- Carries four bought tiller blades on a driven shaft, two on each face, a quarter turn apart.
- Shaft: 60 mm across, plain, of weldable steel. Its axis is the datum.
- Each blade has two holes for M12 bolts. With the blade pointing outward they lie 56 and 112 mm from the axis along it, both 14 mm to one side. The blade's inner end is 40 mm from the axis, its tip at 225 mm.
- Turns at 240 rpm in soil. The drive's clutch slips at 2,025 Nm on this shaft, and one blade on a stone may take it all.
- Blades are changed in the field.
- 80 a year.

2,025 Nm at 225 mm is 9 kN on one blade's tip. About the inner bolt that force has a lever of 169 mm, and the outer bolt is only 56 mm away, so it takes 9 × 169 / 56 = 27 kN. In a 12 mm plate that is 27,000 / (12 × 12) = 188 MPa of bearing pressure, well within S355. A 6 mm plate would see 375 MPa, and its holes would stretch.

So the disc is 12 mm S355, laser-cut. A 60.4 mm bore slides along the shaft to where it is welded.

The two blade holes repeat every quarter turn, eight in all. A blade then fits any of the four places on either face, and one disc serves the whole rotor. The holes are 12.5 mm for the M12 bolts. The rim is 264 mm across, which leaves 13 mm of steel outside the outer holes. A larger disc would only drag deeper in the soil.

The model, in build123d:

```python
"""Tine disc."""

from math import atan2, cos, degrees, hypot, radians, sin
from build123d import *

CUT = Mode.SUBTRACT


def polar(r, angle, about=(0, 0)):
    return about[0] + r * cos(radians(angle)), about[1] + r * sin(radians(angle))


def bores(places, d, start, end, plane=Plane.XY, mode=CUT):
    """Round holes, or bosses, square to a plane."""
    add([plane * Solid.make_cylinder(d / 2, abs(end - start), Plane((x, y, min(start, end)))) for x, y in places], mode=mode)


def prism(face, start, end, plane=Plane.XY, mode=Mode.ADD):
    extrude(plane.offset(start) * face, end - start, dir=plane.z_dir, mode=mode)


def plate(face, thick, *holes):
    """A flat piece with holes of (diameter, places)."""
    with BuildPart() as flat:
        prism(face, 0, thick)
        for d, places in holes:
            bores(places, d, 0, thick)
    return flat.part


def toward(start, end):
    return degrees(atan2(end[1] - start[1], end[0] - start[0]))


TINE_DISC_T = 12
TINE_BOLTS = ((56, -14), (112, -14))


def quarter(point, k):
    return polar(hypot(*point), toward((0, 0), point) + 90 * k)


result = plate(Face(Wire.make_circle(132)), TINE_DISC_T, (60.4, [(0, 0)]), (12.5, [quarter(p, k) for p in TINE_BOLTS for k in range(4)]))
```
